A plastic (TPX) lens lies in a well in the underside of an aluminium measuring head and has to be kept there for good. No adhesive holds on TPX.

- Well: Ø38.1, with a flat seat at its bottom. Its axis leans 7° from square to the head's face, so above the lens's rim only 3.8 mm of depth is left on the shallow side.
- Lens: Ø38, 4.4 g, with a flat rim 2 mm thick. Inside Ø34 it is domed on both sides, and that area must stay free for the beam.
- The lens may not be pressed out of shape or scratched.
- The head works over specimens, and nothing may stand out of its face.
- Indoor use, wiped clean. Quantity: 1,000 a year.

Since glue won't hold the lens, it has to hold something else: an aluminium ring, bonded to the aluminium well, that shuts the lens in against its seat.

I turn it from 6061-T6 tube, tumble it and anodise it black. At Ø38 it leaves a glue gap of 0.05 mm all round. Its bore is Ø34, so it covers the flat rim and none of the beam. It is 3 mm long, which keeps it 0.8 mm inside the face on the shallow side and, less its chamfer, gives π × 38 × 2.5 = 298 mm² of bond, ample for a lens of 4.4 g.

On the end toward the lens, a 0.3 mm chamfer in the bore keeps the edge off the root of the dome. A 0.5 mm chamfer outside leads the ring into the well. A snap ring would need a groove, and would press on the plastic at a few places only.

The model, in build123d:

```python
"""Lens ring. Bonded into the head's well against the lens's rim, as no glue holds on the lens itself. z = 0 lies on that rim, and z points out of the well."""

from build123d import *

LEAD_IN = 0.5
EDGE_BREAK = 0.3  # keeps the bore's edge off the root of the lens's dome
LENS_D = 38
LENS_CLEAR = 34
LENS_RING = 3  # length of the ring that shuts the lens in


def chamfered(corners):
    """Corners (diameter, z) or (diameter, z, chamfer) of a closed half section, as points (radius, z)."""
    points = [Vector(c[0] / 2, c[1]) for c in corners]
    out = []
    for k, (corner, point) in enumerate(zip(corners, points)):
        near = (points[k - 1], points[(k + 1) % len(points)])
        out += [point + (other - point).normalized() * corner[2] for other in near] if len(corner) > 2 else [point]
    return [(p.X, p.Y) for p in out]


def half_section(corners):
    with BuildSketch(Plane.XZ) as section:
        Polygon(*chamfered(corners), align=None)
    return section.sketch


def lens_ring_section():
    return [(LENS_CLEAR, 0, EDGE_BREAK), (LENS_D, 0, LEAD_IN), (LENS_D, LENS_RING), (LENS_CLEAR, LENS_RING)]


with BuildPart() as ring:
    revolve(half_section(lens_ring_section()), Axis.Z)

result = ring.part
```
